This handle is squeezed to lift a cable tie's head off the lower jaw. Datum: main pin axis; x toward the grip along the line where the jaws meet, z up, mm.

- Lower handle: walls 18 apart inside from x = -12 back, 21 wide outside ahead of that; 4.8 pin. After 32° its stop, 12 wide, meets the grip's end at (127, -11).
- Nose plate: 1.8 thick, underside from (-64, 2.7), falling 4° rearward; 14.6 wide, growing to 17.8 by x = -48. Its 19.8 lip covers the nose's end. A 13.8 wide tie head sits on it.
- Cutter lever: 4.8 pin at (-24.2, 9.8). Its front edge rests at (-38.8, 19); 21° later its roof must land at (-8, 23.7).
- Pawl: horn of radius 2.2, held at (-63.1, -1.2) at rest.
- Loads: 350 N down at x = -62, 207 N down at x = 105.

Damp sites; 20,000 a year.

Both loads bend the handle about its pin, so it is a channel, open downward, in 1.5 mm S355. Just behind the pin the two walls are 17 mm deep and alone carry 207 x 90 / 144 = 129 MPa.

Seen from above, it is 17.8 mm wide at the nose, 21 mm where it meets the lower nose, and 17.2 mm where it nests between the lower walls with 0.4 mm a side. That plan and the bowed back rule out straight folds. The channel is formed between punch and die, with a 3 mm inside radius, and trimmed and pierced afterwards. Once the nose plate is welded in, both are powder-coated against the damp.

The back is flat at 19 mm where the lever's edge rests, then rises in a rounded hump that ends the lever's stroke, so neither stop needs a piece of its own. At the nose the back is cut away for the tie's head. The walls' lower edge slopes 11° there, to press the pawl's horn, and their front ends are cut to the plate's lip.

The part in FreeCAD (millimetres):

```python
"""Upper handle."""

from math import asin, cos, degrees, radians, sin, tan
import FreeCAD as App
import Part
from FreeCAD import Vector


def turned(point, angle, origin=(0, 0)):
    """Where a point (x, z) lies when its frame is raised by angle and set at origin."""
    c, s = cos(radians(angle)), sin(radians(angle))
    return origin[0] + point[0] * c - point[1] * s, origin[1] + point[0] * s + point[1] * c


def on_track(point):
    """A point of the nose plate's frame, in the upper handle's."""
    return turned(point, -TRACK_TILT, SHEAR_EDGE)


NOSE_W = 17.8  # the tie's head sits between the walls
SHEET = 1.5
SIDE_PLAY, COAT = 0.4, 0.1  # between nested walls, and the powder between faces that meet
LOWER_W = 21
WAIST_W = LOWER_W - 2 * (SIDE_PLAY + SHEET)
PIN_HOLE = 5
LEVER_ANGLE = 21  # the lever's back to the x axis, at rest
SHEAR_EDGE, TRACK_TILT = (-64, 2.7), 4  # where the nose plate's underside starts, and its fall toward the grip
BLADE_TRAVEL = 5
LEVER_BACK = 15.3
LEVER_FRONT = -10.3
DRIVE_ARM = 14.3  # from the lever pin to the drive pin
LEVER_SWING = LEVER_ANGLE + TRACK_TILT - degrees(asin(sin(radians(LEVER_ANGLE + TRACK_TILT)) - BLADE_TRAVEL / DRIVE_ARM))
PLATE_T = 1.8
PLATE_REAR = 32
LIP_X = -3.4
LIP_R = 2.7
LIP = [(37, 6.7), (47, 3.8)]  # each bend, and the outside length after it
SEAT_X = LIP_X + (LIP_R + PLATE_T) * tan(radians(LIP[0][0] / 2))  # ahead of this the lip lies on the walls' ends, which locate it
LEVER_PIN = (-24.2, 9.8)
UPPER_BACK = turned((LEVER_FRONT, LEVER_BACK - SHEET), LEVER_ANGLE, LEVER_PIN)[1]  # the lever's front edge rests on it
UPPER_R, GRIP_TOP = 4.5, 17.4
HUMP_AT, HUMP_R, HUMP_UP, HUMP_DOWN = 16, 8, 14, 31  # the back rises under the lever and ends its stroke
HUMP = turned((HUMP_R / cos(radians(HUMP_UP + HUMP_DOWN) / 2), 0), 90 - (HUMP_DOWN - HUMP_UP) / 2,
              turned((HUMP_AT, LEVER_BACK - SHEET - HUMP_R), LEVER_ANGLE - LEVER_SWING, LEVER_PIN))
UPPER_BOW = [(-80, UPPER_BACK, 0), (HUMP[0] - (HUMP[1] - UPPER_BACK) / tan(radians(HUMP_UP)), UPPER_BACK, 20), (*HUMP, HUMP_R),
             (HUMP[0] + (HUMP[1] - GRIP_TOP) / tan(radians(HUMP_DOWN)), GRIP_TOP, 6), (68, 14.1, 660), (140, -2.6, 0)]
NOSE_TAPER = [(-62, NOSE_W / 2, 60), (-48, LOWER_W / 2, 60)]
UPPER_PLAN = [(-80, NOSE_W / 2, 0), *NOSE_TAPER, (-21, LOWER_W / 2, 8), (-13.5, WAIST_W / 2, 8), (15, WAIST_W / 2, 200), (140, 5.5, 0)]
RAMP_AT, RAMP_ANGLE = (-59, 0.4), 11  # the walls' edge rises here, and presses the pawl's horn
UPPER_SIDE = [(-68.4, 1.1, 0), (*turned((-5, 0), -RAMP_ANGLE, RAMP_AT), 1), (*RAMP_AT, 2), (-49.5, COAT, 0), (-45, COAT, 1), (-44, 0.9, 1),
              (-8.5, 0.9, 3), (-5, -6.5, 6), (13.6, -9.5, 3),  # the lug round the main pin
              (15, -0.2, 4), (66, -2.8, 600), (130.3, -11.6, 5), (133.2, -2, 3), (110, 25, 0), (-36, 25, 0),
              (-42.8, 16, 2), (-55.8, 9.9, 1), (-56, 7.8, 2), (-57.2, 6.2, 1), (-60.8, 6.2, 2), (-62, 5.5, 2),
              (*on_track((SEAT_X, PLATE_T + 0.2)), 0), (*on_track((SEAT_X, 1)), 0), (*on_track((LIP_X, 1)), 0)]


def outline(rows):
    """The face within a closed outline from rows of (x, y, corner radius)."""
    edges = []
    for i, (x, y, r) in enumerate(rows):
        corner = Vector(x, y, 0)
        back = (Vector(*rows[i - 1][:2], 0) - corner).normalize()
        ahead = (Vector(*rows[(i + 1) % len(rows)][:2], 0) - corner).normalize()
        half = back.getAngle(ahead) / 2
        start = corner + back * (r / tan(half))
        if i:
            edges.append(Part.LineSegment(last, start).toShape())
        else:
            first = start
        last = start
        if r:
            middle = corner + (back + ahead).normalize() * (r / sin(half) - r)
            last = corner + ahead * (r / tan(half))
            edges.append(Part.Arc(start, middle, last).toShape())
    edges.append(Part.LineSegment(last, first).toShape())
    return Part.Face(Part.Wire(edges))


def plan(rows):
    """A symmetric outline from rows of (x, half the width, corner radius)."""
    return outline(rows + [(x, -y, r) for x, y, r in reversed(rows)])


def across(face):
    """A face drawn as the side view, extruded over the whole width."""
    block = face.extrude(Vector(0, 0, 2 * LOWER_W))
    return block.rotated(Vector(0, 0, 0), Vector(1, 0, 0), 90).translated(Vector(0, LOWER_W, 0))


def upper_form(inset):
    """The room within the upper handle's outside (inset 0) or inside (inset SHEET)."""
    bow = outline([*UPPER_BOW, (UPPER_BOW[-1][0], -25, 0), (UPPER_BOW[0][0], -25, 0)])
    walls = plan(UPPER_PLAN)
    if inset:
        bow = bow.makeOffset2D(-inset)
        walls = walls.makeOffset2D(-inset)
    walls = walls.extrude(Vector(0, 0, 60)).translated(Vector(0, 0, -30))
    form = across(bow).common(walls).Solids[0]
    edges = [e for e in form.Edges if e.BoundBox.ZMin > -20 and e.BoundBox.XLength > 0.01]
    return form.makeFillet(UPPER_R - inset, edges)


def plate_section():
    """The nose plate from the side, as rows for an outline."""
    corner, heading = (LIP_X, PLATE_T), 180
    top, under = [(PLATE_REAR, PLATE_T, 0)], [(PLATE_REAR, 0, 0)]
    for bend, length in LIP:
        top.append((*corner, LIP_R + PLATE_T))
        under.append((*turned((-PLATE_T * tan(radians(bend / 2)), PLATE_T), heading, corner), LIP_R))
        heading += bend
        corner = turned((length, 0), heading, corner)
    return [*top, (*corner, 0), *[(*turned((0, PLATE_T), heading, corner), 0)], *under[::-1]]


lip = across(outline(plate_section())).common(
    Part.makeBox(30, 2 * LOWER_W, 60, Vector(SEAT_X - 30, -LOWER_W, -30)))
lip = lip.rotated(Vector(0, 0, 0), Vector(0, 1, 0), TRACK_TILT).translated(Vector(SHEAR_EDGE[0], 0, SHEAR_EDGE[1]))

side = across(outline(UPPER_SIDE))
for x, z in [(0, 0), LEVER_PIN]:
    side = side.cut(Part.makeCylinder(PIN_HOLE / 2, 2 * LOWER_W, Vector(x, LOWER_W, z), Vector(0, -1, 0)))
side = side.cut(lip).removeSplitter()

handle = upper_form(0).cut(upper_form(SHEET)).common(side)

result = handle
Part.show(result)
```
